Operators read a robot's state from a green light strip on its shoulder. You're designing the window over the lamps.

It fills a slot in a painted plastic cover with a 3 mm wall. The slot's end arcs have their centres 128 mm apart in a straight line. It is about 18 mm wide and narrows outward by 1° a side. Along its length the cover bends over from an upright 119 mm radius cylinder to a shallow dome, round a 25 mm edge. The dome rises 36 mm from the corner that it and the cylinder would make unrounded. The slot lies in line with the cylinder's axis and is cut through at 45° to it, outward and up. Its lower centre comes out 67 mm below that corner, its upper one 37.5 mm from the axis. Outside, the window has to follow that surface. Inside, the lamp board comes within 4.5 mm of the wall, and the cover's inner face is free for 5 mm round the slot. People will press on it and wipe it, and water mustn't get past (IP67). We need 120 a year, and any tool for it must be a plain two-part one.

The window has to let light through, take a push and follow a double curve, so it is moulded in green PC.

It goes in from behind. The front part fills the slot with 0.2 mm of play a side, has the same 1° taper, and ends flush with the cover. Behind the wall a lip 1.9 mm thick reaches 3 mm past the slot all round. It is bonded to the cover's inner face with a 0.1 mm gap for adhesive, so one unbroken band both holds the window and seals it. A plain insert glued only at its edges would have as wide a band on the 3 mm wall, but nothing to stop it flush: with 0.2 mm of play on a 1° taper it could slide 11 mm.

The inside is one smooth face, parallel to the outside, so the mould can part along it. The taper lets the front draw the other way.

CAD program (CadQuery, mm):

```python
"""Status lens. Z points out through the slot, at 45 degrees to the upright cylinder, and x runs up along the slot.

The origin lies inside the shoulder, 2 mm from the cylinder's axis."""

import math
import cadquery as cq

SHOULDER_R, SHOULDER_FOOT, SHOULDER_EAVE, SHOULDER_CROWN, EAVE_ROUND = 119, -193, 84, 120, 25
COVER_AT, COVER_FACING = (2, -2), -45
COVER_WALL = 3
MOULD_DRAFT = math.tan(math.radians(1))
LENS_W, LENS_ENDS, LENS_LIP = 20, ((-72, 0), (56, 0)), 3


def turret(wall):
    """The shoulder's upright barrel with its domed top."""
    eave, r, crown = SHOULDER_EAVE - 0.55 * wall, SHOULDER_R - wall, SHOULDER_CROWN - wall
    rise = crown - eave
    dome_r = (rise**2 + r**2) / (2 * rise)
    half = math.atan2(rise, r)
    profile = (
        cq.Workplane("XY")
        .moveTo(crown, 0)
        .threePointArc((crown - dome_r * (1 - math.cos(half)), dome_r * math.sin(half)), (eave, r))
        .lineTo(SHOULDER_FOOT, r)
        .lineTo(SHOULDER_FOOT, 0)
        .close()
    )
    corner = profile.vertices(cq.selectors.NearestToPointSelector((eave, r, 0))).vals()
    rounded = profile.val().fillet2D(EAVE_ROUND - wall, corner)
    return cq.Workplane("XY").newObject([rounded]).toPending().revolve(360, (0, 0, 0), (1, 0, 0))


def seam(at, facing):
    a = math.radians(facing)
    return cq.Plane((*at, 0), (-math.sin(a), math.cos(a), 0), (math.cos(a), math.sin(a), 0))


def lens_slot(more):
    """A slot between the lens ends, LENS_W + more wide at z0, narrowing toward z1."""
    z0, z1 = 60, 150
    (a, _), (b, _) = LENS_ENDS
    w0 = LENS_W + more
    w1 = w0 - 2 * MOULD_DRAFT * (z1 - z0)
    return (
        cq.Workplane("XY", origin=((a + b) / 2, 0, z0))
        .slot2D(b - a + w0, w0)
        .workplane(offset=z1 - z0)
        .slot2D(b - a + w1, w1)
        .loft(ruled=True)
    )


def lens_skins():
    """The cover's outside, and the two faces of the lip that is bonded behind it all round."""
    to_lens = seam(COVER_AT, COVER_FACING).location.inverse
    return [
        cq.Workplane(obj=turret(wall).val().moved(to_lens))
        for wall in (0, COVER_WALL + 0.1, COVER_WALL + 2)
    ]


outside, behind, inside = lens_skins()
lens = (
    outside.intersect(lens_slot(-0.4))
    .union(behind.intersect(lens_slot(2 * LENS_LIP)))
    .cut(inside)
)

result = lens
```
